- Sliding head that joins a hollow boring bar to its feed nut, and takes torque from the tube around it.
- Tube: steel, 160.8 mm bore, oil-filled. Two opposite keys, 25 mm wide and 16 mm deep, run along it; their inner faces are 63.4 mm from the axis.
- Bar: 100 mm outside, 70 mm bore, enters from below by 120 mm. Oil must pass into and out of it.
- Nut, on top: 85 mm body reaching 70 mm down, 122 mm flange with six M10 clearance holes on 104 mm. A 65 mm screw passes through.
- 100 kN either way, 3,500 N m, travel 1,829 mm at up to 15 mm/s.
- Yearly quantity: 2.

This piece slides on steel keys under load, so it is phosphor bronze, turned from cast tube. At 3,500 N m each key pushes with 3,500 / (2 × 0.0714) = 24.5 kN. Over a 200 mm length that is about 8 MPa.

The body is 160.4 mm across, 0.4 mm smaller than the tube. Four ways are milled along it, 25.6 mm wide. Two run on the keys; the other two let oil past. At 15 mm/s the oil moves through them at only about 0.2 m/s, so the head doesn't act as a piston.

A socket 120 mm deep takes the bar, and its floor carries the push. Four reamed holes for 20 mm pins take pull and torque; they lie between the ways, where the wall is 30 mm. Two 14 mm holes lead from the oil ways into the bar. The nut drops into an 85 mm bore on top and is held by six M10 screws.

CAD program (CadQuery, mm):

```python
"""Crosshead."""

import math
import cadquery as cq

PITCH = {3: 0.5, 5: 0.8, 6: 1, 8: 1.25, 10: 1.5, 12: 1.75, 16: 2, 20: 2.5, 24: 3, 36: 4}
CORE = {3: 2.5, 5: 4.2, 6: 5, 8: 6.8, 10: 8.5, 12: 10.2, 16: 14, 20: 17.5, 24: 21, 36: 32}
SLIP = 0.1
TUBE_D = 180
TUBE_WALL = 10
TUBE_BORE = TUBE_D - 2 * TUBE_WALL + 0.8  # honed
LONG_KEY = (25, 16, 2060)
VENT_D = 14
VENT_Z = 95
KEY_BACK = math.sqrt(TUBE_BORE**2 - LONG_KEY[0] ** 2) / 2
BAR_D = 100
CROSSHEAD_H = 200
CROSSHEAD_SOCKET = 120
CROSSHEAD_PIN_Z = 55
CROSSHEAD_PIN = (20, 40)
CROSSHEAD_WAY = (LONG_KEY[0] + 0.6, KEY_BACK - LONG_KEY[1] - 0.5)  # width, and the floor's distance from the axis
SCREW_D = 65
NUT_D = 85
NUT_IN = 70
NUT_SCREWS = (104 / 2, 30, 360, 6)  # radius, start angle, sweep, count

d, socket, (width, floor) = TUBE_BORE - 0.4, BAR_D + SLIP, CROSSHEAD_WAY
nut_seat = CROSSHEAD_H - NUT_IN - 1

body = (
    cq.Workplane("XZ")
    .polyline([
        (socket / 2, 1),
        (socket / 2 + 1, 0),
        (d / 2 - 2, 0),
        (d / 2, 2),
        (d / 2, CROSSHEAD_H - 2),
        (d / 2 - 2, CROSSHEAD_H),
        (NUT_D / 2 + 1, CROSSHEAD_H),
        (NUT_D / 2, CROSSHEAD_H - 1),
        (NUT_D / 2, nut_seat),
        ((SCREW_D + 5) / 2, nut_seat),
        ((SCREW_D + 5) / 2, CROSSHEAD_SOCKET),
        (socket / 2, CROSSHEAD_SOCKET),
    ])
    .close()
    .revolve(360, (0, 0, 0), (0, 1, 0))
)

# two ways run on the keys, two let the oil pass
ways = (
    cq.Workplane("XY")
    .polarArray(floor + TUBE_D / 4, 0, 360, 4)
    .rect(TUBE_D / 2, width)
    .extrude(CROSSHEAD_H)
)
vents = cq.Workplane("XZ", origin=(0, 0, VENT_Z)).circle(VENT_D / 2).extrude(floor, both=True)
body = body.cut(ways).cut(vents)

# tapped M10 holes for the nut's screws: thread, then core
top = (0, 0, CROSSHEAD_H)
body = (
    body.faces(">Z").workplane(origin=top)
    .polarArray(*NUT_SCREWS)
    .hole(10, 24)
    .faces(">Z").workplane(origin=top)
    .polarArray(*NUT_SCREWS)
    .hole(CORE[10], 24 + 3 * PITCH[10])
)

# each cross bore makes two opposite pin holes
pin_bore = (
    cq.Workplane("YZ", origin=(0, 0, CROSSHEAD_PIN_Z))
    .circle(CROSSHEAD_PIN[0] / 2)
    .extrude(TUBE_BORE / 2, both=True)
)
for angle in (45, 135):
    body = body.cut(pin_bore.rotate((0, 0, 0), (0, 0, 1), angle))

result = body
```
